The filler of a 37.5 L crop-spray tank needs a lid that a gloved hand can open and shut many times a day and that doesn't leak when the aircraft tilts.

The neck is 162 mm outside with a 140 mm mouth, and its radius may stray by 0.8 mm. Its top is the datum. A right-hand buttress ridge of 8 mm pitch stands 3.6 mm proud, starts 21 mm down and runs one and a half turns. It is 3.8 mm thick at the neck and 2.2 mm at its crest, and its flat flank faces down. The tank's shoulder begins 25 mm down. A ring of soft foam, 4 mm thick and 164.6 mm outside, lies between neck and lid and seals when squeezed by 1.3 mm. A push-in breather needs a 12 mm hole in a 3 mm wall, high enough to stay out of puddles. 400 a year, in sun and pesticide.

Polypropylene resists the chemicals and moulds well in a 3 mm wall. The plain sort turns brittle in the sun, so the cap must be moulded in a UV-stabilised grade. The skirt is 5.5 mm thick, to leave room for the thread's groove. A thread inside the skirt would need an unscrewing core, which 400 a year don't justify. I mould the cap plain and mill the groove with a 50 mm cutter.

The bore leaves 1.1 mm on the radius, and so does the groove over the ridge, so a neck that is 0.8 mm out still turns freely. The skirt reaches 24 mm down and stops short of the shoulder. The lid sits 2.7 mm above the neck when the foam is squeezed.

Twelve hollow pads, 22 mm wide, bring the cap to about 190 mm across and give a wet glove something to push. Six lugs on top brace the raised middle, where the breather sits 27 mm above the neck.

CAD program (CadQuery, mm):

```python
"""Tank cap."""

import math
import cadquery as cq

NECK_D = 162
CAP_D, CAP_SKIRT, CAP_TOP, CAP_T, CAP_PADS, CAP_PAD_W, CAP_BOSS, CAP_LUGS = 188, 24, 27, 3, 12, 22, 40, 6
CAP_PLAY, CAP_WALL_T = 1.1, 5.5  # on the radius; a rotomoulded neck strays by 0.8
GASKET_T = 4
GASKET_SQUEEZE = 1.3
CAP_PITCH, THREAD_START, RIDGE_H, GROOVE_W, GROOVE_CUTTER = 8, -21, 3.6, 4.4, 50  # a buttress thread, from below the neck's top; the cap's groove is milled


def rounded(points):
    """Lines through the (radius, height) points, with an arc at each point that has a radius as its third number."""
    spots = [cq.Vector(*p[:2]) for p in points]
    profile = cq.Workplane("XZ").moveTo(*points[0][:2])
    for k, p in enumerate(points[1:], 1):
        here = spots[k]
        if len(p) < 3:
            profile = profile.lineTo(here.x, here.y)
            continue
        back, on = (spots[k - 1] - here).normalized(), (spots[(k + 1) % len(spots)] - here).normalized()
        half = back.getAngle(on) / 2
        run = p[2] / math.tan(half)
        first = here + back * run
        middle = here + (back + on).normalized() * (p[2] / math.sin(half) - p[2])
        end = here + on * run
        profile = profile.lineTo(first.x, first.y).threePointArc((middle.x, middle.y), (end.x, end.y))
    return profile.close()


def turned(profile):
    """Revolves (radius, height) points about the cap's axis."""
    return rounded(profile).revolve(360, (0, 0, 0), (0, 1, 0))


def cap_thread(section, start, half_turns):
    """Sweeps a (radius, height) section up a right-hand helix, from that height on +Y."""
    helix = cq.Wire.makeHelix(CAP_PITCH, CAP_PITCH / 2, NECK_D / 2)
    half = cq.Workplane("XZ").polyline(section).close().sweep(cq.Workplane(obj=helix), isFrenet=True)
    return [
        half.rotate((0, 0, 0), (0, 0, 1), 90 + 180 * k).translate((0, 0, start + k * CAP_PITCH / 2))
        for k in range(half_turns)
    ]


CAP_LID = GASKET_T - GASKET_SQUEEZE  # the gasket's seat above the neck
CAP_BORE, CAP_RIM = NECK_D / 2 + CAP_PLAY, NECK_D / 2 + CAP_PLAY + CAP_WALL_T
CAP_SKIN = [(0, -CAP_SKIRT), (CAP_RIM + 0.4, -CAP_SKIRT), (CAP_RIM - 0.1, CAP_LID + CAP_T, 3.5), (72, CAP_LID + CAP_T, 2), (64, 14, 4), (CAP_BOSS + 1, 14, 1.5), (CAP_BOSS, CAP_TOP, 3), (0, CAP_TOP)]
CAP_ROOM = [(0, -CAP_SKIRT), (CAP_BORE + 0.25, -CAP_SKIRT), (CAP_BORE, CAP_LID), (70.7, CAP_LID, 5), (62.7, 14 - CAP_T, 2), (CAP_BOSS - 1.8, 14 - CAP_T, 4), (CAP_BOSS - 2.8, CAP_TOP - CAP_T, 1.5), (0, CAP_TOP - CAP_T)]
VENT_D = 12


def round_cap(count, lower, upper):
    """Lofts, evenly spaced round the cap's axis, between sections of (height, inner radius, outer radius, from side, to side)."""
    z0, a0, b0, c0, d0 = lower
    z1, a1, b1, c1, d1 = upper
    block = (
        cq.Workplane("XY", origin=(0, 0, z0))
        .moveTo((a0 + b0) / 2, (c0 + d0) / 2)
        .rect(b0 - a0, d0 - c0)
        .workplane(offset=z1 - z0)
        .moveTo((a1 + b1) / 2, (c1 + d1) / 2)
        .rect(b1 - a1, d1 - c1)
        .loft()
    )
    return [block.rotate((0, 0, 0), (0, 0, 1), 360 * k / count) for k in range(count)]


def cap_envelope():
    half, rim = CAP_PAD_W / 2, CAP_D / 2
    cap = turned(CAP_SKIN)
    pads = round_cap(CAP_PADS, (-CAP_SKIRT, CAP_RIM - 2, rim + 0.5, -half - 0.5, half + 0.5), (CAP_LID, CAP_RIM - 2, rim - 0.5, -half, half))
    ribs = [rib for y in (1.5 - half, half - 1.5) for rib in round_cap(CAP_PADS, (CAP_LID, 62, rim - 1, y - 1.1, y + 1.1), (13.5, 62, 74, y - 0.8, y + 0.8))]
    lugs = round_cap(CAP_LUGS, (13, CAP_BOSS - 2, 62, -1.5, 1.5), (CAP_TOP - 1, CAP_BOSS - 2, 55, -1.2, 1.2))
    for block in pads + ribs + lugs:
        cap = cap.union(block)
    return cap


GROOVE_R, GROOVE_END = CAP_BORE + RIDGE_H, THREAD_START + 2 * CAP_PITCH

half, pad = GROOVE_W / 2, CAP_PAD_W / 2 - 1.8
cap = cap_envelope().cut(turned(CAP_ROOM))
for hollow in round_cap(CAP_PADS, (-CAP_SKIRT, CAP_RIM - 0.6, CAP_D / 2 - 1.5, -pad - 0.5, pad + 0.5), (CAP_LID - 2.5, CAP_RIM - 0.3, CAP_D / 2 - 2.4, -pad, pad)):  # the pads are hollow
    cap = cap.cut(hollow)

*turns, last, beyond = cap_thread([(NECK_D / 2 - 1, -half - 0.32), (GROOVE_R, -half - 0.06), (GROOVE_R, half + 0.06), (NECK_D / 2 - 1, half + 0.32)], THREAD_START - CAP_PITCH, 7)
ceiling = GROOVE_END + half + 0.03  # the groove runs out on the cutter's radius
run_out = [
    last.intersect(cq.Workplane("XY", origin=(0, 0, ceiling)).circle(CAP_D / 2).extrude(-2 * CAP_PITCH)),
    beyond.intersect(
        cq.Workplane("XY", origin=(0, GROOVE_R - GROOVE_CUTTER / 2 - 0.02, ceiling))
        .circle(GROOVE_CUTTER / 2)
        .extrude(-CAP_PITCH)
    ),
]
for groove in turns + run_out:
    cap = cap.cut(groove)

vent = cq.Workplane("XY", origin=(0, 0, CAP_TOP + 0.5)).circle(VENT_D / 2).extrude(-(CAP_T + 1.5))
cap = cap.cut(vent)

result = cap
```
